- Soft support at the left or right edge of a drone's flight board, which weighs 75 g with its modules. Two such supports and two at the other edges carry it alone.
- Datum: the axis of a hexagonal post, 5.5 mm across flats, that rises through the support and must not touch the board. Plus x points outward.
- The board's edge is at x = +8; the board runs on inward.
- The plate underneath ends at x = +25 and is 26 mm wide there; from x = +16 inward it widens, to 58 mm at the post. Inward, a cable hole begins at x = −19.
- More such posts stand 15.5 mm to one side or to both.
- Soldered pins stand 1 mm out under the board.
- The rotors shake the frame at 117 Hz in hover; the board's motion sensor should feel little of it.
- Two a year.

The support has to be a weak spring, so it is foam, knife-cut from 3 mm sheet and stuck to both faces. On four such pads the board should swing at about 60 Hz, half the hover speed, so that the foam isolates in hover; this is an estimate to test. The 3 mm also leave 2 mm under the soldered pins.

The board reaches only 8 mm past the post, so the pad also reaches inward. The pad is 32 x 20 mm and runs from x = −7 to +25. That puts 15 mm of its length under the board, or about 250 mm² after the hole.

The hole is 8 mm. The post measures 6.35 mm over its corners, so 0.8 mm stays free all round and the post can't pass vibration into the foam. At 20 mm wide the pad also clears the posts beside it.

CAD program (CadQuery, mm):

```python
"""Side pad. Drawn round the post that passes through it."""

import cadquery as cq

PAD_X, PAD_SIDE, PAD_H = 45, 20, 3
SIDE_PAD_L = 32  # the left and right pads reach further under the board
DECK_POST_X = 30
POST_PASS_D = 8  # the posts pass through the flight board without touching it


def foam_pad(length, width, height):
    return (
        cq.Workplane("XY")
        .box(length, width, height, centered=(True, True, False))
        .edges("|Z")
        .fillet(1)
    )


pad = foam_pad(SIDE_PAD_L, PAD_SIDE, PAD_H).translate(
    (PAD_X + (PAD_SIDE - SIDE_PAD_L) / 2 - DECK_POST_X, 0, 0)
)

result = pad.faces(">Z").workplane(origin=(0, 0, 0)).hole(POST_PASS_D)
```
